- Datum: joint plane with the upper body z = 0, x = 0 on the centreline, nose toward −y. The floor lies at z −24.
- The part is the belly of a 90 g quadcopter. It houses the battery and cameras, and grounds in hard landings and 1 m falls.
- Upper body: outline 28.6 wide, nose y −46.2, tail y 31.5; screws into its arms at (±17.3, ±23.8), with z −2 to −1 free for this part.
- Battery pack: 22.6 wide, underside z −12.9, enters from the tail to y −24. Its hook is at most 9.9 wide, y 5 to 16.5, and reaches z −19.85.
- Roof plate over the battery (the program's "cage"): underside z −1, screws at (±9.5, −26). Four lugs, 4.8 wide and z −1 to 0, run from it across this part's rim to the arm screws. Its side guides hang to z −3.8, with inner faces at x ±11.55.
- Video board: underside z −15.2, screws at (6, 2) and (−6, −21); lens 3.6 mm at y −16.5, looking down.
- Nose camera: 8 mm square body, 5 mm barrel, axis z −5.1, back at y −39.6.
- The video board needs cooling air.
- Yearly need: 200,000.

An open ABS tub, injection moulded with a 1 mm wall and 20 mm deep, leaves 4 mm over the floor.

- **Battery.** Two rails with tops at z −12.95 carry the pack, so it slides on narrow strips; ramps at the mouth lift it on. A window of 11.2 x 12.1 mm takes the hook with 0.3 mm of play at each end.
- **Roof plate.** Ribs on both sides end at z −1 and carry it; tabs on three pairs locate it and the upper body.
- **Arms.** Four 1 mm lugs reach under the arms, whose screws pass through them and clamp the belly without screws of its own.
- **Cameras.** The nose camera drops between cheeks 7.92 mm apart at their foot, which pinch its 8 mm body. Its barrel looks through a 5.2 mm hole; the lower lens has 4.6 mm.
- **Air.** Five slots of 8 x 1.2 mm lie under the video board.

The camera hole faces sideways to the mould's opening, so it needs a slide. The tunnel's mouth is open at the top and needs none.

CAD program (build123d, mm):

```python
"""Lower shell."""

import functools
import math
from bisect import bisect
from itertools import accumulate
from build123d import *

ROTOR_X, ROTOR_Y, ARM_ANGLE = 54.5, 45.3, 30
ROTORS = {"front left": (1, -1, 48), "front right": (-1, -1, 128), "rear right": (-1, 1, 52), "rear left": (1, 1, 128)}  # side, end, blade angle
WALL = 1.0
RIB = 1.0
DRAFT = 1.5
RIB_DRAFT = 0.6
PLAY = 0.1
LEAD_IN = 0.3
CROWN_WALL = 1.5  # top wall of the upper body; it has no effect on this part
SHORT_SCREW = 4
BOSS_D = 3.0
PILOT_D = 1.1
CLEAR_D = 1.6
TIP_ROOM = 0.55
NOSE_Y, TAIL_Y, CROWN_N, BELLY_N = -46.2, 31.5, 2.6, 3.6
HALF_WIDTH, CROWN, BELLY = 14.3, 10, 20
FUSELAGE = [(-47, 4, 2.7, 9.4), (-44, 8, 4.9, 12.6), (-41, 10.6, 6.5, 15), (-37, 12.8, 8, 17.3), (-33, 14, 8.9, 18.8), (-29, HALF_WIDTH, 9.4, 19.5),
            (-18, HALF_WIDTH, 9.9, BELLY), (0, HALF_WIDTH, CROWN, BELLY), (20, HALF_WIDTH, CROWN, BELLY), (33, HALF_WIDTH, 9.9, BELLY)]
ARM_ROOM = [(-55, 5, 4, 2.4), (-47, 3.9, 4, 2.4), (-41, 3.1, 4.1, 2.4), (-34, 2.8, 4.1, 2.4), (-25, 3.2, 3.9, 2.3), (-16, 4.1, 3.7, 2.3), (-10, 4.9, 3.6, 2.8), (-5, 6.8, 3.7, 3.2),
            (-2, 7.4, 3.7, 3.4), (1, 6.7, 3.7, 3.4), (4, 5.1, 3.5, 3.2), (6, 3.5, 3, 3), (7.8, 1.6, 2.2, 2.6)]
ROOT_U = -43
LUG_W = 4.8
VIDEO_T = 0.8
VIDEO_Z = -15.2
VIDEO_SCREWS = [(6, 2), (-6, -21)]
FLOW_Y, FLOW_D, CAMERA_Z, CAMERA_W, CAMERA_D, CAMERA_SHOULDER, CAMERA_BACK = -16.5, 3.6, -5.1, 8, 5, -44.9, -39.6
BELLY_VENTS = (0, -5, 5, 2.4, 1.2, 10)  # x, y, count, pitch, width, length plus 2
PACK_W = 22.6
PACK_FRONT = -24
PACK_FLOOR = -12.9
PACK_PLAY = 0.25
FRAMES, TABBED, TAB_X = (29, 10, -10, -21), 3, 12.2  # ribs at the tunnel's sides; the first three carry tabs
GUIDE_X = PACK_W / 2 + PACK_PLAY
RAIL_X = 9
RAIL_T = 0.7
RAMP = (3, 1.4)
CAGE_SCREWS = [(9.5, -26), (-9.5, -26)]
LATCH_TIP = 5
LATCH_CATCH = 16.5
LATCH_W = 9.6
ALONG = Plane((0, 0, 0), x_dir=(0, 1, 0), z_dir=(0, 0, 1))  # lofts that run along the fuselage


def slope(degrees):
    return math.tan(math.radians(degrees))


def corner(side, end):
    """The place of an arm: origin on the rotor axis, x outward."""
    return Location((side * ROTOR_X, end * ROTOR_Y, 0), (0, 0, end * (90 - side * (90 - ARM_ANGLE))))


CORNERS = [corner(side, end) for side, end, _ in ROTORS.values()]


def even(rows, count):
    """Rows at even steps, on curves that pass through the given ones and never overshoot them."""
    steps = [math.hypot(b[0] - a[0], max(abs(v - u) for u, v in zip(a[1:], b[1:]))) for a, b in zip(rows, rows[1:])]
    rates = [[(v - u) / h for u, v in zip(a, b)] for a, b, h in zip(rows, rows[1:], steps)]
    slopes = [rates[0], *([2 * p * q / (p + q) if p * q > 0 else 0 for p, q in zip(a, b)] for a, b in zip(rates, rates[1:])), rates[-1]]
    out = []
    for i in range(count):
        s, k = i * sum(steps) / (count - 1), 0
        while k < len(steps) - 1 and s > steps[k]:
            s, k = s - steps[k], k + 1
        t, h = s / steps[k], steps[k]
        out.append([(1 + 2 * t) * (1 - t) ** 2 * a + t * (1 - t) ** 2 * h * p + t * t * (3 - 2 * t) * b + t * t * (t - 1) * h * q
                    for a, b, p, q in zip(rows[k], rows[k + 1], slopes[k], slopes[k + 1])])
    return out


def inset(rows, wall, columns):
    """The rows of a surface that lies one wall further in."""
    near = [(rows[max(k - 1, 0)], rows[min(k + 1, len(rows) - 1)]) for k in range(len(rows))]
    return [[v - wall * math.hypot(1, (b[i] - a[i]) / (b[0] - a[0])) * (i in columns) for i, v in enumerate(row)] for row, (a, b) in zip(rows, near)]


def arch(x, half, high, n, base=0, draft=DRAFT):
    """Half a superellipse across x, whose flanks lean in by the draft. n: 2 is an ellipse, 4 is full."""
    lean, turns = slope(draft) * abs(high), [k * math.pi / 400 for k in range(401)]
    rise = [abs(math.sin(t)) ** (2 / n) if 0 < k < 400 else 0 for k, t in enumerate(turns)]
    fine = [Vector(x, (half - lean * r) * math.copysign(abs(math.cos(t)) ** (2 / n), math.cos(t)), base + high * r) for t, r in zip(turns, rise)]
    run = [0, *accumulate((b - a).length for a, b in zip(fine, fine[1:]))]
    spots = [(bisect(run, s := run[-1] * k / 12) - 1, s) for k in range(1, 12)]
    points = [fine[0], *(fine[i] + (fine[i + 1] - fine[i]) * ((s - run[i]) / (run[i + 1] - run[i])) for i, s in spots), fine[-1]]
    ways = [Vector(0, -lean, way * high).normalized() * (run[-1] / 12) for way in (1, -1)]
    return Edge.make_spline(points, ways, parameters=list(range(13)), scale=False)


def trim(solid, point, outward):
    """Cuts off what lies beyond a plane."""
    return solid.split(Plane(point, z_dir=outward), Keep.BOTTOM)


def dome(rows, side, wall, count, at=Plane.XY):
    """A smooth half body above (1) or below (-1) the seam, through rows (x, half width, height, fullness). A room reaches a little past the seam."""
    past = 0.3
    wires = [Wire([arch(x, half, side * (high + past), n, -side * past, 2 * DRAFT if high < 8 else DRAFT), Edge.make_line((x, -half, -side * past), (x, half, -side * past))])
             for x, half, high, n in even(inset(rows, wall, (1, 2)), count)]
    solid = Solid.make_loft([at * w for w in wires])
    return solid if wall or rows is ARM_ROOM else trim(solid, (0, 0, 0), (0, 0, -side))


@functools.cache
def fuselage(side, wall=0.0):
    """The upper or lower half of the fuselage, or the room in it. The lower half is open at the tail."""
    rows = [(y, half, crown - wall * (CROWN_WALL / WALL - 1), CROWN_N) if side > 0 else (y, half, belly, BELLY_N) for y, half, crown, belly in FUSELAGE]
    solid = trim(dome(rows, side, wall, 26, ALONG), (0, NOSE_Y + wall, 0), (0, -1, side * slope(1)))
    return solid if side < 0 and wall else trim(solid, (0, TAIL_Y - wall, 0), (0, 1, side * slope(1)))


def peg(d, free, root, draft=1.0):
    """A round post or pin, d across at its free end and thicker toward its root."""
    return Solid.make_cone(d / 2, d / 2 + abs(root - free) * slope(draft), abs(root - free), Plane((0, 0, free), z_dir=(0, 0, root - free)))


def block(x0, x1, y0, y1, free, root, draft=RIB_DRAFT):
    """A rib or pad with these sizes at its free end, and thicker toward its root."""
    (x0, x1), (y0, y1) = sorted((x0, x1)), sorted((y0, y1))
    return Solid.make_loft([Wire.make_polygon([(x0 - e, y0 - e, z), (x1 + e, y0 - e, z), (x1 + e, y1 + e, z), (x0 - e, y1 + e, z)])
                            for z, e in ((free, 0), (root, abs(root - free) * slope(draft)))], ruled=True)


def pilot(mouth, floor, d=PILOT_D, lead=0.15, taper=LEAD_IN):
    """A cored hole with a lead-in at its mouth."""
    with BuildPart() as hole:
        with BuildSketch(Plane.XZ):
            Polygon((0, mouth), (d / 2 + lead, mouth), (d / 2, mouth + math.copysign(taper, floor - mouth)), (d / 2, floor), (0, floor), align=None)
        revolve(axis=Axis.Z)
    return hole.part


def lugs(z, inner):
    """Four lugs that reach from x = inner into the arm roots, where the root screws clamp them."""
    with BuildPart() as plates:
        with BuildSketch(Plane.XY.offset(z)):
            with Locations(*[place * Pos(ROOT_U - LUG_W, 0) for place in CORNERS]):
                SlotCenterToCenter(2 * LUG_W, LUG_W)
            Rectangle(2 * inner, 2 * ROTOR_Y, mode=Mode.SUBTRACT)
            with Locations(*[place * Pos(ROOT_U, 0) for place in CORNERS]):
                Circle(CLEAR_D / 2, mode=Mode.SUBTRACT)
        extrude(amount=WALL)
    return plates.part


def lug_notches():
    """Notches in the lower shell's rim, through which the cage's lugs pass."""
    return [place * block(ROOT_U - 1.5 * LUG_W, ROOT_U + LUG_W, -LUG_W / 2 - 2 * PLAY, LUG_W / 2 + 2 * PLAY, -WALL, 1, 3) for place in CORNERS]


ledge, mouth = PACK_FLOOR - 0.05, TAIL_Y - 0.5
with BuildPart() as ribs:
    for side in (1, -1):
        rail = block(side * RAIL_X, side * (RAIL_X + RAIL_T), PACK_FRONT + 1, mouth, ledge, -BELLY)  # the pack slides on it
        add(trim(rail, (0, mouth - RAMP[0], ledge), (0, RAMP[1], RAMP[0])))
        for y in FRAMES:  # they carry the cage, and stand a little behind its guides
            add(block(side * (GUIDE_X + PLAY), side * HALF_WIDTH, y - RIB / 2, y + RIB / 2, -WALL, -BELLY))
    for x, y in CAGE_SCREWS:
        with Locations((x, y)):
            add(peg(BOSS_D, -WALL, -BELLY, RIB_DRAFT))
        add(block(x, math.copysign(HALF_WIDTH, x), y - RIB / 2, y + RIB / 2, -WALL - 1, -BELLY))
        add(block(x - RIB / 2, x + RIB / 2, y + 1, y - 3, PACK_FLOOR + 6, -BELLY))
    with Locations(*VIDEO_SCREWS):
        add(peg(BOSS_D, VIDEO_Z, -BELLY))
    add(block(-HALF_WIDTH, HALF_WIDTH, CAMERA_BACK - 2, CAMERA_BACK - 2 + RIB, CAMERA_Z, -BELLY))  # the camera's cradle
    add(block(-CAMERA_W / 2 + 0.04, CAMERA_W / 2 - 0.04, CAMERA_BACK - 3, CAMERA_BACK, CAMERA_Z - CAMERA_W / 2, 0), mode=Mode.SUBTRACT)  # its cheeks pinch the camera
    add(fuselage(-1, WALL / 2), mode=Mode.INTERSECT)
with BuildPart() as shell:
    add(fuselage(-1))
    add(fuselage(-1, WALL), mode=Mode.SUBTRACT)
    add(ribs.part)
    for side in (1, -1):  # tabs that locate the cage and the upper shell
        for y in FRAMES[:TABBED]:
            add(block(side * TAB_X, side * (HALF_WIDTH - WALL - 0.2), y - RIB / 2 + 0.1, y + RIB / 2 - 0.1, 1.2, -WALL, 2.5))
            add(block(side * (TAB_X + 0.2), side * (HALF_WIDTH - WALL / 2), y - RIB / 2 + 0.1, y + RIB / 2 - 0.1, 0, -WALL, 0))
    add(lug_notches(), mode=Mode.SUBTRACT)
    add(lugs(-2 * WALL, HALF_WIDTH - WALL / 2))
    with Locations(*CAGE_SCREWS):
        add(pilot(-WALL, -SHORT_SCREW - TIP_ROOM), mode=Mode.SUBTRACT)
    with Locations(*VIDEO_SCREWS):
        add(pilot(VIDEO_Z, VIDEO_Z + VIDEO_T - SHORT_SCREW - TIP_ROOM), mode=Mode.SUBTRACT)
    with BuildSketch(Plane.XY.offset(-BELLY - 1)):  # latch window, cooling slots and the flow camera's eye
        with Locations((0, (LATCH_TIP + LATCH_CATCH) / 2)):
            RectangleRounded(LATCH_W + 1.6, LATCH_CATCH - LATCH_TIP + 6 * PLAY, 0.3)
        x, y, count, pitch, width, length = BELLY_VENTS
        with Locations((x, y)), GridLocations(pitch, 0, count, 1):
            SlotOverall(length - 2, width, rotation=90)
        with Locations((0, FLOW_Y)):
            Circle(FLOW_D / 2 + 0.5)
    extrude(amount=3, mode=Mode.SUBTRACT)
    with BuildSketch(Plane.XZ.offset(-CAMERA_SHOULDER - 0.3)):
        with Locations((0, CAMERA_Z)):
            Circle(CAMERA_D / 2 + PLAY)
    extrude(amount=3, mode=Mode.SUBTRACT)

result = shell.part
```
